Beside each upright lift runs a cable chain that brings air to the moving table. It needs a trough to lie in and roll against. There are two lifts to a machine, so 24 troughs a year.

Heights count from the lift body's lower end, distances sideways from its centreline. The chain is 30 wide, centred at 153. Its fixed bracket ends at height 940 and has M4 threads at 928, at 142 and 164 sideways. At the lowest table position the loop comes down to about 70. A 14 mm bundle of sensor leads runs beside the chain, centred at 125, down to height –26.

Three flat straps, 40 wide, lie behind at heights 79, 460 and 900. Each has M3 threads 12 above and below its middle, at 112 sideways. The next lift's motor begins at 185. Chain and hoses weigh under 1 kg. Welding dust gets here.

The trough must guide a light chain over almost the whole height of the lift and hold the leads beside it. A folded channel guides the chain, but its front is open, and loose leads could stray into the rolling chain 6 mm away. So the floor has six pairs of 4 mm holes for 2.5 mm cable ties, at 116 and 134 sideways and at heights 20, 200, 360, 560, 760 and 940, all clear of the straps. The ties are threaded before the lift goes into the frame, while the trough's back is in reach. Their heads go on the side away from the chain. I use 1.5 mm stainless 304, left bare, because a rolling chain would wear through paint.

It runs from height –36 to 964, past the lead bundle below and the chain bracket above. Sideways it spans 102 to 173. That leaves 3.5 mm between chain and outer wall, and 12 mm to the next motor. The two 20 mm flanges cover all but 1.5 mm of the chain's thickness and stiffen the metre-long sheet.

The strap screws sit at 112, with their heads clear of the leads. The bracket is screwed from behind at height 928, where the heads pass the top strap's edge by 4 mm. The open edges are broken by 0.25 mm to protect hands and hoses.

CAD program (CadQuery, mm):

```python
"""Lift tray, lying on its back about its own middle: X is the height less 464, Y the distance sideways less 137.5, and Z = 0 the face on the straps."""

import cadquery as cq


def grid(xs, ys):
    return [(x, y) for x in xs for y in ys]


def pair(half, middle=0):
    return (middle - half, middle + half)


CLEARANCE = {3: 3.4, 4: 4.5, 5: 5.5, 6: 6.6, 8: 9, 10: 11}
thin = 1.5
edge_break = 0.25  # brushed onto the open edges of sheets that are too large for the tumbler
chain_lug = 24
chain_screws = pair(11)
straps_x = (79, 460, 900)
strap_tray_screw = 112
lift_tray_x, lift_tray_y, lift_tray_flange = (-36, 964), (102, 173), 20
lift_chain_y = 153
lift_chain_end = 940
lift_tray_ties = grid((20, 200, 360, 560, 760, 940), pair(9, 125))  # a cable tie through each pair holds the leads off the chain


def tray(length, width, height, thick=thin):
    """Sheet bent over a radius of its thickness, given outside: a channel that lies along X."""
    corner = 2 * thick
    side = width / 2
    return (
        cq.Workplane("YZ")
        .moveTo(-side, height)
        .lineTo(-side, corner)
        .tangentArcPoint((-side + corner, 0), relative=False)
        .lineTo(side - corner, 0)
        .tangentArcPoint((side, corner), relative=False)
        .lineTo(side, height)
        .lineTo(side - thick, height)
        .lineTo(side - thick, corner)
        .tangentArcPoint((side - corner, thick), relative=False)
        .lineTo(-side + corner, thick)
        .tangentArcPoint((-side + thick, corner), relative=False)
        .lineTo(-side + thick, height)
        .close()
        .extrude(length / 2, both=True)
    )


middle = (-sum(lift_tray_x) / 2, -sum(lift_tray_y) / 2)

result = (
    tray(lift_tray_x[1] - lift_tray_x[0], lift_tray_y[1] - lift_tray_y[0], lift_tray_flange)
    # the tops and ends of the channel
    .faces("<X or >X or >Z")
    .edges()
    .chamfer(edge_break)
    .copyWorkplane(cq.Workplane("XY", origin=(*middle, thin)))
    .pushPoints([(x + dx, strap_tray_screw) for x in straps_x for dx in pair(12)])
    .hole(CLEARANCE[3], thin)
    .pushPoints(grid([lift_chain_end - chain_lug / 2], pair(chain_screws[1], lift_chain_y)))
    .hole(CLEARANCE[4], thin)
    .pushPoints(lift_tray_ties)
    .hole(4, thin)
)
```
